- Closes the rear of a robot's iron base and carries its two cable sockets.
- Datum: middle of the base's width, underside of its foot. The rear face is about 290 mm wide and reaches from z = 6 to 184, with a 250 × 130 mm window centred at z = 95. The side walls of a hood stand 304 mm apart behind it.
- M5 threads in the base: x = 0 and ±136, z = 21 and 169.
- Signal socket at (−38, 85): opening 36 × 66, four M4 screws on 32 × 83.
- Power socket at (38, 95): opening 36 × 86, four M4 screws on 32 × 103.
- Inside, left of the sockets: a 46 × 64 mm circuit board on four standoffs (36 × 54), and a battery clip with one M6 screw. On the right: an M5 earth stud.
- Plugs are pulled by hand, from outside only.
- 300 a year.

A sheet is too thin for sound M4 and M6 threads, and loose nuts could drop among the cables when a socket is changed. That points to steel with self-clinching nuts. I take 3.04 mm DC01, thick enough to hold the nuts and to stay flat when someone pulls a plug.

The plate is 290 × 166 mm, which covers the window with a broad rim, about matches the rear face in width and clears the hood. Laser cutting gives the outline, both socket openings and six 5.5 mm screw holes. The holes for the M4 and M6 nuts, for the earth stud and for the four standoffs (4.2 mm), which are self-clinching too, are drilled to size, because the clinch depends on a close fit. Board and battery sit left of the sockets, within the window, so they pass into the base as the plate goes on. It is powder coated with the earth point masked, as paint there would break the contact, and with the clinch holes plugged, as paint would narrow them by about 0.14 mm. Nuts, standoffs and stud are pressed in afterwards.

The part in build123d (millimetres):

```python
"""Connector plate, drawn flat as seen from outside: x to the right from the middle of the base, y up from the underside of its foot (the brief's z).
Its inner face, which lies on the base, is z = 0, and z points outward."""

import math
from collections import namedtuple
from functools import cache
from build123d import *

LEAD_IN = 0.5
CLEAR = {3: 3.4, 4: 4.5, 5: 5.5, 6: 6.6, 8: 9, 10: 11, 12: 13.5, 16: 18.5}
CLINCH = {4: (5.4, 7.9, 2), 5: (6.4, 8.7, 2), 6: (8.7, 11, 4)}  # self-clinching nuts: hole, body, height
PLATE_SHEET = 3.04
BOX_HALF = 150
REAR_Z = 95
BELT_PITCH = 3
BELT_LAND = 0.38
GROOVE_DEPTH, GROOVE_RADIUS, GROOVE_FLARE, TOOTH_TIP = 1.28, 0.91, 6, 0.28  # the HTD 3M groove
AXES = {"X": Vector(1, 0, 0), "Y": Vector(0, 1, 0), "Z": Vector(0, 0, 1)}


def polar(radius, angle, centre=(0, 0)):
    return centre[0] + radius * math.cos(math.radians(angle)), centre[1] + radius * math.sin(math.radians(angle))


def corners_of(width, height, centre=(0, 0)):
    return [(centre[0] + i * width / 2, centre[1] + j * height / 2) for i, j in ((1, 1), (-1, 1), (-1, -1), (1, -1))]


def across(axis, level):
    """The sketch plane square to an axis; its coordinates are the other two, in the order x, y, z."""
    return {"X": Plane.YZ.offset(level), "Y": Plane.XZ.offset(-level), "Z": Plane.XY.offset(level)}[axis]


def on(way, level, points=((0, 0),)):
    """A plane at each point of the face that lies at that level and looks that way."""
    base = across(way[1], level)
    return [Plane(base.from_local_coords(p), x_dir=base.x_dir, z_dir=AXES[way[1]] * (1 if way[0] == "+" else -1)) for p in points]


def outline(points):
    """A polygon; a third number rounds that corner."""
    with BuildSketch() as sketch:
        Polygon(*[p[:2] for p in points], align=None)
        for x, y, radius in (p for p in points if len(p) > 2 and p[2]):
            fillet(sketch.vertices().sort_by_distance((x, y, 0))[0], radius)
    return sketch.sketch


def disc(d, centre=(0, 0)):
    with BuildSketch() as sketch:
        with Locations(centre):
            Circle(d / 2)
    return sketch.sketch


def oblong(width, height, radius=0, centre=(0, 0)):
    with BuildSketch() as sketch:
        with Locations(centre):
            if 2 * radius >= height:
                SlotOverall(width, height)
            elif radius:
                RectangleRounded(width, height, radius)
            else:
                Rectangle(width, height)
    return sketch.sketch


def between(u, v, radius=0):
    """The rectangle from u[0] to u[1] and from v[0] to v[1]."""
    return oblong(abs(u[1] - u[0]), abs(v[1] - v[0]), radius, (sum(u) / 2, sum(v) / 2))


def prism(sketch, axis, start, end, draft=0, edge=0):
    """A sketch extruded along an axis, with draft, and with its far edge rounded."""
    way = AXES[axis] * math.copysign(1, end - start)
    face = across(axis, start) * sketch.face()
    with BuildPart() as solid:
        extrude(face if face.normal_at().dot(way) > 0 else -face, abs(end - start), taper=draft)
        if edge:
            fillet(solid.faces().sort_by(Axis((0, 0, 0), way))[-1].edges(), edge)
    return solid.part


def spun(profile, axis="Z", centre=(0, 0)):
    """A profile of (radius, level) revolved about an axis."""
    place = on("+" + axis, 0, [centre])[0]
    with BuildPart() as solid:
        revolve(place * (Plane.XZ * outline(profile)), Axis(place.origin, place.z_dir))
    return solid.part


Cut = namedtuple("Cut", "kind name at size depth rough", defaults=(0,))


def drilled(name, at, d, depth):
    return Cut("drill", name, at, d, depth)


def pilot_hole(cut):
    """Diameter and full depth of the hole that is drilled for a cut."""
    if cut.kind == "tap":
        return round(cut.size[0] - cut.size[1] + 0.01, 1), cut.depth + 2 * cut.size[1]
    return (cut.size - (0.2 if cut.size < 13 else 0.5), cut.depth + cut.rough) if cut.kind == "ream" else (cut.size, cut.depth)


def pulley_d(teeth):
    return round(teeth * BELT_PITCH / math.pi - 2 * BELT_LAND, 2)


@cache
def pulley_plan(teeth):
    """Round-bottomed grooves with flared flanks and rounded tips."""
    rim = pulley_d(teeth) / 2
    with BuildSketch() as groove:
        with BuildLine():
            root = CenterArc((rim - GROOVE_DEPTH + GROOVE_RADIUS, 0), GROOVE_RADIUS, 90 + GROOVE_FLARE, 180 - 2 * GROOVE_FLARE)
            Polyline(root @ 1, root @ 1 + polar(2, -GROOVE_FLARE), root @ 0 + polar(2, GROOVE_FLARE), root @ 0)
        make_face()
    with BuildSketch() as notched:
        Circle(rim)
        add(groove.sketch, mode=Mode.SUBTRACT)
        fillet(notched.vertices().group_by(Axis.X)[-1], TOOTH_TIP)
    flanks = Wire(notched.edges().filter_by(lambda edge: edge.length < BELT_PITCH))
    low, high = sorted((flanks @ 0, flanks @ 1), key=lambda end: end.Y)
    pitch = [*flanks.edges(), Edge.make_three_point_arc(high, polar(rim, 180 / teeth), low.rotate(Axis.Z, 360 / teeth))]
    with BuildSketch() as plan:
        make_face([Rot(0, 0, 360 * k / teeth) * edge for k in range(teeth) for edge in pitch])
    return plan.sketch


def cutter(cut):
    """What one cut takes away, below z = 0."""
    if cut.kind == "teeth":
        return prism(disc(pulley_d(cut.size) + 2) - pulley_plan(cut.size), "Z", 0, -cut.depth)
    if cut.kind in ("face", "pocket", "slit", "mark"):
        return prism(oblong(*cut.size), "Z", 0, -cut.depth)
    if cut.kind in ("ring", "undercut"):
        return spun([(cut.rough / 2, 0), (cut.size / 2, 0), (cut.size / 2, -cut.depth), (cut.rough / 2, -cut.depth)])
    r = (cut.size[0] if cut.kind == "tap" else cut.size) / 2
    if cut.kind == "bore":
        return spun([(0, 0), (r + LEAD_IN, 0), (r, -LEAD_IN), (r, -cut.depth), (0, -cut.depth)])
    if cut.kind == "sink":
        return prism(disc(cut.size), "Z", 0, -cut.depth)
    d, depth = pilot_hole(cut)
    step = [(d / 2, -level) for level in sorted({cut.depth, depth})] if d < 2 * r else []
    return spun([(0, 0), (r, 0), (r, -cut.depth), *step, (0, -depth - 0.3 * d)])


def machine(cuts):
    if cuts:
        add([p.location * tool for cut, tool in zip(cuts, map(cutter, cuts)) for p in cut.at], mode=Mode.SUBTRACT)


Sheet = namedtuple("Sheet", "thickness panel cuts radius", defaults=((), None))
Panel = namedtuple("Panel", "shape holes folds", defaults=((), ()))


def holes(d, points):
    return [disc(d, p) for p in points]


def fold_line(fold):
    return Pos(*fold.start) * Rot(0, 0, math.degrees(math.atan2(fold.end[1] - fold.start[1], fold.end[0] - fold.start[0])))


def blank_of(panel):
    with BuildSketch() as sketch:
        add(panel.shape)
        for hole in panel.holes:
            add(hole, mode=Mode.SUBTRACT)
    return sketch.sketch


def fold_up(sheet, panel=None, place=Location()):
    t, radius = sheet.thickness, sheet.radius or sheet.thickness
    add(place * prism(blank_of(panel or sheet.panel), "Z", 0, t))
    for fold in (panel or sheet.panel).folds:
        centre = t + radius if fold.angle > 0 else -radius
        hinge = place * fold_line(fold) * Pos(0, 0, centre)
        section = Plane.XZ * between((0, math.dist(fold.start, fold.end)), (-centre, t - centre))
        revolve(hinge * section, Axis(hinge.position, hinge.x_axis.direction * fold.angle), abs(fold.angle))
        fold_up(sheet, fold.panel, hinge * Rot(fold.angle, 0, 0) * Pos(0, 0, -centre))
    if not panel:
        machine(sheet.cuts)


REAR_BOLTS = [(x, REAR_Z + z) for x in (-136, 0, 136) for z in (-74, 74)]
Socket = namedtuple("Socket", "at opening bolts insert_bolts")  # EN 175301-801
SIGNAL_SOCKET = Socket((-38, REAR_Z - 10), (36, 66), (32, 83), (27, 57))  # size 10 B
POWER_SOCKET = Socket((38, REAR_Z), (36, 86), (32, 103), (27, 77.5))  # size 16 B
PANEL_SOCKETS = (SIGNAL_SOCKET, POWER_SOCKET)
BOARD_AT = (-94, REAR_Z + 14)
BOARD_BOLTS = (36, 54)
BATTERY_CLIP_AT, EARTH_STUD_AT = (-90, REAR_Z - 26), (96, REAR_Z - 30)
CONNECTOR_PLATE_CUTS = [
    drilled("Sockets", on("+Z", PLATE_SHEET, [p for socket in PANEL_SOCKETS for p in corners_of(*socket.bolts, socket.at)]), CLINCH[4][0], 4),
    drilled("Battery clip", on("+Z", PLATE_SHEET, [BATTERY_CLIP_AT]), CLINCH[6][0], 4),
    drilled("Earth stud", on("+Z", PLATE_SHEET, [EARTH_STUD_AT]), 5, 4),
]


def connector_plate():
    openings = [oblong(*socket.opening, 2, socket.at) for socket in PANEL_SOCKETS] + holes(CLEAR[5], REAR_BOLTS) + holes(4.2, corners_of(*BOARD_BOLTS, BOARD_AT))
    return Sheet(PLATE_SHEET, Panel(oblong(2 * BOX_HALF - 10, 166, 8, (0, REAR_Z)), openings), CONNECTOR_PLATE_CUTS)


sheet = connector_plate()

with BuildPart() as piece:
    fold_up(sheet)

result = piece.part
```
